Two robot arms close on a doll from left and right, like tongs. This part is the gripping face at the end of each forearm.
- It seats on the forearm's bevelled end, a flat face 20 mm long and 5 mm wide.
- Two M2.5 threads lie on that face, 8 mm apart along it, the first 3 mm from its rear end.
- The face that meets the doll is covered with 3 mm rubber, glued on and cut to suit.
- The doll is rounded and weighs up to 0.5 kg. It must not roll out upward or downward.
- Grip force is 15 N, and 22 N at the motors' limit.
- No metal may touch the doll.
- Keep it light, as it sits at the arm's far end.
- Two a year.

A flat face would touch a rounded body along one line and let it roll. I bend the sheet into a shallow V: an 8 mm flat in the middle and a 9 mm wing above and below, each raised by 15°. The body then rests on two lines.

The finger is 40 mm long and about 26 mm high, well beyond the 5 mm edge it sits on. Each wing takes a rubber strip 8 mm wide. The screw heads on the flat are 1.4 mm high and stay below the 3 mm rubber.

It is 1.5 mm 5052, laser-cut and bent. At 22 N each wing carries 11 N about 6 mm from the forearm's edge. Only 20 mm of the finger's length lie on the forearm, and over these it gives about 9 MPa, which 5052 bears easily. The two 2.9 mm holes lie close to the bends, so they are drilled afterwards. The outer corners are rounded to 2 mm.

The part in FreeCAD (millimetres):

```python
"""Finger. It seats on the forearm at z = 0, and z points to the doll; x runs up and down, and y along the bevel to its tip, from midway between the screws."""

import math
import FreeCAD as App
import Part
from FreeCAD import Vector

CLEAR = {2: 2.4, 2.5: 2.9, 3: 3.4, 4: 4.5, 5: 5.5}  # ISO 273 clearance holes
FINGER_L, FINGER_T, FINGER_FLAT, FINGER_WING, FINGER_V, FINGER_R = 40, 1.5, 8, 9, 15, 2  # a shallow V with a rubber pad on each wing
FINGER_SCREWS = 8
X, Y, Z = Vector(1, 0, 0), Vector(0, 1, 0), Vector(0, 0, 1)


def polar(r, angle):
    """A vector in the XZ plane, at an angle from x towards z."""
    return Vector(r * math.cos(math.radians(angle)), 0, r * math.sin(math.radians(angle)))


def bent_section(flat, wing, angle, thickness, radius):
    """The edge of a strip that is bent along the middle line of its sheet."""
    middle = radius + thickness / 2
    setback = middle * math.tan(math.radians(angle / 2))
    centre = X * (flat / 2 - setback) + Z * (thickness + radius)
    end = X * (flat / 2) + Z * (thickness / 2) + polar(wing, angle)

    # each side of the sheet: the start, middle and end of its bend, and the wing's tip
    lower, upper = [
        [centre + polar(r, a - 90) for a in (0, angle / 2, angle)] + [end + polar(r - middle, angle - 90)]
        for r in (radius + thickness, radius)
    ]
    lower_left, upper_left = [[Vector(-p.x, 0, p.z) for p in side] for side in (lower, upper)]

    edges = []
    for p, q in ((lower, upper), (upper_left, lower_left)):  # out along p, back along q and across the flat
        edges += [
            Part.Arc(p[0], p[1], p[2]).toShape(),
            Part.LineSegment(p[2], p[3]).toShape(),
            Part.LineSegment(p[3], q[3]).toShape(),
            Part.LineSegment(q[3], q[2]).toShape(),
            Part.Arc(q[2], q[1], q[0]).toShape(),
            Part.LineSegment(q[0], Vector(-q[0].x, 0, q[0].z)).toShape(),
        ]
    return Part.Face(Part.Wire(edges))


FINGER_HOLES = [Y * (s * FINGER_SCREWS / 2) for s in (-1, 1)]

section = bent_section(FINGER_FLAT, FINGER_WING, FINGER_V, FINGER_T, FINGER_T)
finger = section.translated(Y * (-FINGER_L / 2)).extrude(Y * FINGER_L)
corners = [e for e in finger.Edges if abs(e.Length - FINGER_T) < 1e-4 and abs(e.CenterOfMass.x) > FINGER_FLAT]
finger = finger.makeFillet(FINGER_R, corners)
for p in FINGER_HOLES:
    finger = finger.cut(Part.makeCylinder(CLEAR[2.5] / 2, FINGER_T, p))

result = finger
Part.show(result)
```
